Two magnetic sensors must face an encoder wheel with gaps of 0.25 mm each, set together by one adjustment along a radius. Heights count from the deck: the wheel's toothed track is 51 mm across with its middle at 13.5 mm, and its index collar is 48 mm across with its middle at 6.5 mm. Each sensor is 5 mm round and 15 mm long to its head, which is 8 mm across, 5.4 mm over two flats and 3 mm long, and must not twist; the deck offers a radial groove 9.2 mm wide, 2 mm deep and 26 mm long, centred 35 mm from the axis, and two M3 threads at that distance, 10.5 mm to either side. The motor reaches 115 °C, and 3,000 are made a year.

One profile contains nearly everything: a tongue for the groove, a foot for the screws and a stem for the sensors. I saw 16 mm lengths from a 6063-T6 extrusion and mill the rest.

The 9 mm tongue guides the holder toward the axis, and the foot's slots allow 2.4 mm of travel, so one move changes both gaps equally. The stem is 9 mm wide and 18 mm tall, with 5.1 mm bores at both sensor heights.

Each head drops into a 5.5 mm cross slot. Its flanks hold the flats, which stops the sensor from twisting, and its floor sets the depth. Bore and slot are both 0.1 mm loose, so I glue each sensor in, seated on its floor, with an epoxy that stands 115 °C. The two floors are 1.5 mm apart, which is the difference between the wheel's two radii. Bores and slots are cut in one set-up, so that this step stays true. The lower slot clears the 3.5 mm foot by 0.25 mm, and 1.5 mm of metal remains between the slots.

The model, in build123d:

```python
"""Sensor holder. Each sensor's head lies in a cross slot: the flanks clock it to the teeth, and the floors make both gaps alike.

x runs outward along the radius from 27 mm off the motor's axis, and z = 0 is the deck.
"""

from build123d import *

WHEEL_MODULE = 0.5
WHEEL_TEETH = 100
TRACK_W = 7
WHEEL_BOSS_L = 3
WHEEL_D = WHEEL_MODULE * (WHEEL_TEETH + 2)
INDEX_D = 48
SENSOR_D, SENSOR_L, SENSOR_GAP = 5, 15, 0.25
SENSOR_HEAD = (8, 5.4, 3)  # across, over its two flats, long
SENSOR_HEIGHTS = (WHEEL_BOSS_L + 1.5 * TRACK_W, WHEEL_BOSS_L + TRACK_W / 2)  # the track lies outermost, where a feeler gauge reaches its gap
SENSOR_TIPS = (WHEEL_D / 2 + SENSOR_GAP, INDEX_D / 2 + SENSOR_GAP)
HOLDER_R = 27
HOLDER_L = 16
HOLDER_W = 30
HOLDER_FOOT = 3.5
STEM_W = 9
STEM_H = 18
HOLDER_SCREW_X, HOLDER_SLOT, HEAD_SLOT_W = 10.5, (5.4, 3.4), SENSOR_HEAD[1] + 0.1
TONGUE_W = 9
TONGUE_H = 1.5


def holder_outline():
    """(y, z) of the holder's section: tongue, foot and stem."""
    half = [(TONGUE_W / 2, -TONGUE_H), (TONGUE_W / 2, 0), (HOLDER_W / 2, 0), (HOLDER_W / 2, HOLDER_FOOT), (STEM_W / 2, HOLDER_FOOT), (STEM_W / 2, STEM_H)]
    return half + [(-y, z) for y, z in reversed(half)]


HEAD_SEATS = [(tip + SENSOR_L - HOLDER_R, z) for tip, z in zip(SENSOR_TIPS, SENSOR_HEIGHTS)]

with BuildPart() as holder:
    with BuildSketch(Plane.YZ):
        Polygon(*holder_outline(), align=None)
        with Locations(*[(0, z) for z in SENSOR_HEIGHTS]):
            Circle(SENSOR_D / 2 + 0.05, mode=Mode.SUBTRACT)
    extrude(amount=HOLDER_L)
    with Locations(*[(x, 0, z) for x, z in HEAD_SEATS]):
        Box(HOLDER_L, HOLDER_W, HEAD_SLOT_W, align=(Align.MIN, Align.CENTER, Align.CENTER), mode=Mode.SUBTRACT)
    with BuildSketch():
        with Locations((HOLDER_L / 2, -HOLDER_SCREW_X), (HOLDER_L / 2, HOLDER_SCREW_X)):
            SlotOverall(*HOLDER_SLOT)
    extrude(amount=HOLDER_FOOT, mode=Mode.SUBTRACT)

result = holder.part
```
